A small electronics case has an open-ended, black anodised aluminium body, 25 mm square with R2 corners. This part closes one end, and the user makes holes in it for sockets. Positions are from its centre.

Requirements:

- Cover the body's end completely, standing out no more than 0.5 mm at the sides. The body's inner faces are 22 mm apart.
- Take four M2.5 x 8 screws at ±9.5 mm both ways, with 90° countersunk heads 4.4 to 4.7 mm across and 1.5 mm high. Each pulls 500 N.
- The threaded holes behind may be 0.15 mm off position. Their mouths are 3.2 mm wide and accept the tip of the head's cone.
- Heads may stand at most 0.5 mm proud.
- Withstand 100 N inward from a plug in a central 10 mm hole.
- Leave no sharp outer edge, and match the body's colour.
- Dry indoor use; 100,000 needed a year.

At 100,000 a year a progressive die pays, so the plate is pierced and blanked from 5052-H32 strip, which anodises black like the body. It is 25.3 mm square, 0.15 mm over the body on each side, with R2 corners and an R0.4 outer edge.

The screw heads set the thickness. A 3.1 mm hole gives each screw 0.3 mm of room all round, and a 5.1 mm countersink then goes 1.0 mm deep. In 1.2 mm sheet that leaves a 0.2 mm land. The heads stand 0.2 mm proud; sinking them flush would leave no land. The countersink's rim is 0.6 mm from the plate's side, too close to press in without a bulge, so it is cut in a jig.

The smallest head bears on 7.7 mm², so 500 N gives 65 MPa. Across the 22 mm span the plug gives 550 / 3.67 = 150 MPa beside a 10 mm hole, near the 160 MPa yield, so this is to be tested.

CAD program (CadQuery, mm):

```python
"""End plate."""

import cadquery as cq

SIZE = 25
SCREW_PITCH = 19
PLATE_T = 1.2
PLATE_RIM = 0.15
PLATE_SIZE = SIZE + 2 * PLATE_RIM
PLATE_R = 2
EDGE_R = 0.4  # the outer edge, rolled by the blanking die and tumbled
SINK_D = 5.1  # no wider, so that a land of 0.2 stays under it
HOLE_D = 3.1  # ISO 273 coarse clearance for M2.5

plate = (
    cq.Workplane("XY")
    .box(PLATE_SIZE, PLATE_SIZE, PLATE_T, centered=(True, True, False))
    .edges("|Z")
    .fillet(PLATE_R)
    .faces(">Z")
    .edges()
    .fillet(EDGE_R)
    .faces(">Z")
    .workplane(origin=(0, 0, PLATE_T))
    .rarray(SCREW_PITCH, SCREW_PITCH, 2, 2)
    .cskHole(HOLE_D, SINK_D, 90)
)

result = plate
```
